An exoskeleton follows the wearer's shoe by a piece that runs down beside it and under the sole. Origin: the upper of two M3 screws, on the face of the hinge piece above; x down, y to the front, z outward.

- Hinge piece: 22 mm wide, screws at x 0 and 9, a shoulder at x −6. Heads must be flush on the shoe's side.
- Sole: its middle lies at x 53, 51 mm inboard; it tips 7° from square to the hinge's face, inner side lower.
- A step puts 900 N on the middle, on a hard floor.
- Load sensor under the sole's middle: film 18 mm across, with a 1.5 mm soft pad, 2 mm together. Only 0.5 mm may be squeezed. A terminal, 5.6 mm across and reaching 3.1 mm below the sole's face, sits 12 mm from the centre. Its 2 mm lead leaves at the rear.
- The shoe's 15 mm instep strap must hold the inner end.
- Six a year.

The step decides this part. The plate is arched and meets the floor 36 and 40 mm from its middle, so 900 N bends it with 17 N m, right where the sensor needs a recess. With 5 mm sheet, 44 mm wide, that gives 108 MPa of tension. At the upright's 22 mm it would be about 300 MPa, above the yield of 6061-T6. The plate therefore widens to 44 mm and narrows again at the tip.

The sheet is laser-cut and bent in the annealed O state, with inner radii of 6.5 mm; in T4 this thickness wants about 12.5 mm and could crack. It is then solution-treated, quenched and aged to T6. Recess, slot and holes follow, so bending can't distort them.

The recess is 19 mm across and 1.5 mm deep. The pad stands 0.5 mm proud and the shoe then lands on metal. A 3.4 mm deep well takes the terminal. The lead leaves by a 2.1 mm hole near mid-thickness, where bending stress is low.

A 17 × 3 mm slot in the tip takes the strap. The screws are countersunk from the shoe's side.

The model, in CadQuery:

```python
"""Stirrup. The origin is the middle of its top end, on the shoe's side; the brief's origin lies at (5, 0, 5), with the same axes."""

from math import cos, radians, sin
import cadquery as cq

LEAD_IN = 0.5
CLEAR = {2.5: 2.9, 3: 3.4, 4: 4.5, 5: 5.5}
LEAF_SCREW_X = (15, 24)
STIRRUP_W, STIRRUP_T, STIRRUP_X, STIRRUP_CORNER, STIRRUP_BEND = 22, 5, 10, 6, 6.5
STIRRUP_RUN = [54, (-102, STIRRUP_BEND), 20, (19, STIRRUP_BEND), 30, (19, STIRRUP_BEND), 20]
CROWN_W = 44
SHOE_SLOT, SHOE_SLOT_X = (17, 3), 11
RECESS_D = 19
RECESS_DEPTH = 1.5
WELL_AT, WELL_D, WELL_DEPTH, LEAD_WAY_D, LEAD_WAY_DEPTH = (12, 135), 6, 3.4, 2.1, 2.25  # the potted terminal; its lead leaves by a hole on the neutral axis
UNDER = cq.Location((0, 0, 0), (1, 0, 0), 180)


def polar(r, angle):
    return r * cos(radians(angle)), r * sin(radians(angle))


def sunk_d(size):
    """Countersink for ISO 10642."""
    return round(2.24 * size + 0.1, 1)


def walk(run, thickness, start=cq.Location()):
    """The place at the start of each straight and bend of a strip, and at its end. The strip lies on the +z side of x."""
    places = [start]
    for step in run:
        if isinstance(step, tuple):
            centre = step[1] + thickness if step[0] > 0 else -step[1]
            turn = cq.Location((0, 0, centre), (0, 1, 0), -step[0])
            places.append(places[-1] * turn * cq.Location((0, 0, -centre)))
        else:
            places.append(places[-1] * cq.Location((step, 0, 0)))
    return places


def spot(place, z):
    x, _, height = (place * cq.Location((0, 0, z))).toTuple()[0]
    return x, height


def side_view(run, thickness, start=cq.Location()):
    places = walk(run, thickness, start)
    steps = list(zip(run, places, places[1:]))

    def trace(outline, step, begin, end, z):
        if isinstance(step, tuple):
            middle = walk([(step[0] / 2, step[1])], thickness, places[run.index(step)] if False else min_place(step, begin, end))[1]
            return outline.threePointArc(spot(middle, z), spot(end, z))
        return outline.lineTo(*spot(end, z))

    def min_place(step, begin, end):
        return begin

    outline = cq.Workplane("XZ").moveTo(*spot(places[0], 0))
    for step, begin, end in steps:
        outline = trace(outline, step, begin, end, 0)
    outline = outline.lineTo(*spot(places[-1], thickness))
    for step, begin, end in reversed(steps):
        if isinstance(step, tuple):
            middle = walk([(step[0] / 2, step[1])], thickness, begin)[1]
            outline = outline.threePointArc(spot(middle, thickness), spot(begin, thickness))
        else:
            outline = outline.lineTo(*spot(begin, thickness))
    return outline.close()


def plate_side(start, length, widths, corner=0):
    """A straight of the foot plate, seen from above, that widens or narrows."""
    points = [(start, -widths[0] / 2), (start + length, -widths[1] / 2), (start + length, widths[1] / 2), (start, widths[0] / 2)]
    sketch = cq.Sketch().polygon(points + points[:1])
    if corner:
        sketch = sketch.vertices(">X").fillet(corner).reset()
    return sketch


def plane_at(place):
    return cq.Workplane(cq.Plane(place))


places = walk(STIRRUP_RUN, STIRRUP_T)
CROWN = places[4] * cq.Location((STIRRUP_RUN[4] / 2, 0, 0)) * UNDER  # on the face that the shoe meets
TIP = places[6] * cq.Location((SHOE_SLOT_X, 0, 0)) * UNDER
WELL = polar(*WELL_AT)
LEAD_WAY = cq.Location((WELL[0], CROWN_W / 2, -LEAD_WAY_DEPTH), (1, 0, 0), -90)

part = (
    side_view(STIRRUP_RUN[:2], STIRRUP_T).extrude(STIRRUP_W / 2, both=True)
    .union(plane_at(places[2]).placeSketch(plate_side(0, STIRRUP_RUN[2], (STIRRUP_W, CROWN_W))).extrude(STIRRUP_T))
    .union(side_view(STIRRUP_RUN[3:6], STIRRUP_T, places[3]).extrude(CROWN_W / 2, both=True))
    .union(plane_at(places[6]).placeSketch(plate_side(0, STIRRUP_RUN[6], (CROWN_W, STIRRUP_W), STIRRUP_CORNER)).extrude(STIRRUP_T))
)
part = (
    part.copyWorkplane(plane_at(UNDER))
    .pushPoints([(x - STIRRUP_X, 0) for x in LEAF_SCREW_X])
    .cskHole(CLEAR[3], sunk_d(3), 90)
)

# Round the film, with a tongue over its tail and terminal.
part = (
    part.copyWorkplane(plane_at(CROWN))
    .circle(RECESS_D / 2)
    .cutBlind(-RECESS_DEPTH)
    .pushPoints([polar(WELL_AT[0] / 2, WELL_AT[1])])
    .slot2D(WELL_AT[0] + WELL_D, WELL_D, WELL_AT[1])
    .cutBlind(-RECESS_DEPTH)
    .pushPoints([WELL])
    .hole(WELL_D, WELL_DEPTH)
)
part = (
    part.copyWorkplane(plane_at(CROWN * LEAD_WAY))
    .pushPoints([(0, 0)])
    .cskHole(LEAD_WAY_D, LEAD_WAY_D + 2 * LEAD_IN, 90, CROWN_W / 2 - WELL[1])
)
part = part.copyWorkplane(plane_at(TIP)).slot2D(*SHOE_SLOT, 90).cutBlind(-STIRRUP_T)

result = part
```
